A spray hose hangs beside each nozzle tube of a drone and flaps in the rotor wash. We want a small guide to hold it, 1,600 a year.

The upright tube is 20 mm outside and painted. The hose is 8 mm outside, and its axis runs parallel to the tube's, 20 mm away. The guide goes on over the tube's free lower end before the nozzles are fitted. It must then stay where it is put, yet let a mechanic turn or slide it by hand. The hose should slip through lengthwise.

Loads are only the hose's weight and its shaking. Sun, water and farm chemicals reach it. Please avoid anything that could scratch the paint or work loose.

An elastic ring can grip the tube by its own stretch, with no screw to loosen and no hard edge on the paint. I mould it flat in TPU.

The tube's hole is 18.9 mm, so it stretches by about 6% on the 20 mm tube: enough to hold a light hose, and still movable by hand. The band round it is about 2.2 mm thick.

The hose's eye is 8.2 mm inside, which lets the hose slip, and 12 mm outside. Its centre is 20 mm from the tube's, and a 7 mm wide bridge joins the two rings. The bridge runs 1.5 mm into the eye's ring, and so joins it over the full 7 mm. If it stopped 1 mm sooner, it would meet the eye over only 4.8 mm, and leave a sharp notch about 1 mm deep at each side, where the hose's shaking could start a tear. The whole piece is 6 mm high with straight sides, so a plain two-part mould makes it without slides.

The model, in build123d:

```python
"""Drop hose ring."""

from build123d import *

RING_T = 1.6
HOSE_D = 8
STRETCH = 0.55
SMALL_TUBE = 20
TEE_IN = 20  # from the drop tube to its hose
tube = SMALL_TUBE
eye = TEE_IN

with BuildPart() as ring:
    with BuildSketch():
        Circle(tube / 2 + RING_T)
        with Locations((0, -eye)):
            Circle(HOSE_D / 2 + 2)
        with Locations((0, -tube / 2 - 2.5)):
            Rectangle(7, 6)  # runs 1.5 into the eye's ring, to join it over the full width
        Circle(tube / 2 - STRETCH, mode=Mode.SUBTRACT)
        with Locations((0, -eye)):
            Circle(HOSE_D / 2 + 0.1, mode=Mode.SUBTRACT)
    extrude(amount=3, both=True)

result = ring.part
```
